- A dark window over 5 × 7 small lights in a toddler toy's chest. It should hide them when off and pass them when on.
- 100,000 a year.
- Datum: y rearward from the body's seam, z from the floor (mm).
- A frame surrounds it. The frame's outline runs from z 150.7 to 195, half width 23.6 at the bottom and 16.7 at the top, before its corners are rounded by 10 at the bottom and 8 at the top. Its clear opening is 2.95 inside that outline.
- Behind the opening the frame has a ledge at y −26, in a rebate 1.6 inside the outline. At the middle of its bottom edge the rebate has a notch, 5.4 wide and 0.6 deep, for what is left of the lens's gate.
- A diffuser film lies behind the lens at y −24.8, with a baffle pressing on it.
- The frame's face stands 0.8 proud of the sloping chest; the lens should lie a little lower.
- The lights fill z 155.6 to 189.4 and 23.7 across.
- Fingers poke it, and it falls from 850 mm.

Smoked polycarbonate does both jobs: the tint hides the unlit grid, and the material resists cracking in a fall better than clear acrylic.

The lens is a shallow cap. Its flange, 1.2 thick, fills the space between ledge and film, so the baffle clamps it without glue. The window part runs forward through the frame and ends 0.5 proud of the chest, 0.3 below the frame's face.

The chest slopes, so a solid block would be much thicker at the bottom than at the top. It would sink and dim the light unevenly. Hollowed from behind, the front is about 1.7 thick all over, with side walls of 1.4. The hollow spans z 155.1 to 190.6 and clears the whole field of lights.

It is injection moulded, with parting line and gate at the flange, behind the frame.

CAD program (build123d, mm):

```python
"""Display lens."""

import math
from functools import cache
from build123d import *

FRONT, REAR = -1, 1  # sides of the seam, along y
RIB = 1.4
DRAFT = 0.6
REACH = 45  # the window and its hollow are drawn this far forward, then trimmed to the chest's curve
TORSO = [(0, 232), (13, 229), (24, 221), (33, 208), (38, 198), (47.5, 177), (53, 156), (56, 132), (58.5, 110), (55.5, 96.5), (47, 87.5), (33, 83), (0, 81.5)]
TORSO_CROWN = 128
TORSO_DEPTH = {FRONT: (40, 0.11, 3, 2.3), REAR: (37, 0.08, 3.4, 2.3)}
DISPLAY_Z, DISPLAY_HALF, DISPLAY_CORNER = (150.7, 195), (23.6, 16.7), (10, 8)
BORDER_W, BORDER_PROUD = 3, 0.8
LENS_SEAT = -26
FILM_SEAT = -24.8


def level(y):
    """The plane at that depth; its x and y are the product's x and z, and it faces the front."""
    return Plane.XZ.offset(-y)


def loop(points):
    return Wire([Edge.make_spline(points, periodic=True, parameters=list(range(len(points) + 1)))])


def contour(half, inset=0, count=48, first=5):
    """Even points round a symmetric outline, moved inward by inset."""
    curve = Edge.make_spline([Vector(x, z) for x, z in half] + [Vector(-x, z) for x, z in half[-2:0:-1]], periodic=True)
    return [curve @ t + (curve % t).cross(Vector(0, 0, 1)) * inset for t in ((first + k) % count / count for k in range(count))]


def pillow(half, crown, side, depth, lean, face, edge, inset, past):
    """Half of a cushion shape: its outline shrinks toward the crown as it rises from the seam, or from past it."""
    rim = contour(half, inset)
    heights = (0, 0.15, 0.3, 0.45, 0.6, 0.72, 0.82, 0.9, 0.95, 0.98, 0.995, 0.9995)
    across, high = 50, 35
    profile = Edge.make_spline([Vector(across * (1 - 0.02 * h) * (1 - h**edge) ** (1 / face), high * h) for h in heights] + [Vector(1.5, high)])
    sections = []
    for k in range(18):
        s, h = (profile @ (k / 17)).X / across, (profile @ (k / 17)).Y / high
        sections.append(loop([Vector(p.X * s, side * (h * (depth - inset + past - lean * (p.Y - crown) * s) - past), crown + (p.Y - crown) * s) for p in rim]))
    return Solid.make_loft(sections)


@cache
def torso(side, inset=0, past=0):
    return pillow(TORSO, TORSO_CROWN, side, *TORSO_DEPTH[side], inset, past)


def drafted(sketch, y0, y1, grow=0, draft=DRAFT):
    """The outline, grown by grow, at y0, widening by the draft as it runs to y1."""
    more = abs(y1 - y0) * math.tan(math.radians(draft))
    rim = sketch.face().outer_wire()
    return Solid.make_loft([level(y) * (rim.offset_2d(g) if g else rim) for y, g in ((y0, grow), (y1, grow + more))], ruled=True)


def display_outline():
    (low, high), (wide, narrow) = DISPLAY_Z, DISPLAY_HALF
    with BuildSketch() as outline:
        Polygon((-wide, low), (wide, low), (narrow, high), (-narrow, high), align=None)
        fillet(outline.vertices().filter_by_position(Axis.Y, low - 1, low + 1), DISPLAY_CORNER[0])
        fillet(outline.vertices().filter_by_position(Axis.Y, high - 1, high + 1), DISPLAY_CORNER[1])
    return outline.sketch


outline = display_outline()
with BuildPart() as lens:
    add(drafted(outline, LENS_SEAT, -REACH, -BORDER_W - 0.02, -DRAFT))
    add(torso(FRONT, 0.3 - BORDER_PROUD), mode=Mode.INTERSECT)
    add(drafted(outline, LENS_SEAT, FILM_SEAT, -1.75))
    add(drafted(outline, LENS_SEAT + 2, -REACH, -BORDER_W - RIB, -DRAFT) & torso(FRONT, 1.2), mode=Mode.SUBTRACT)

result = lens.part
```
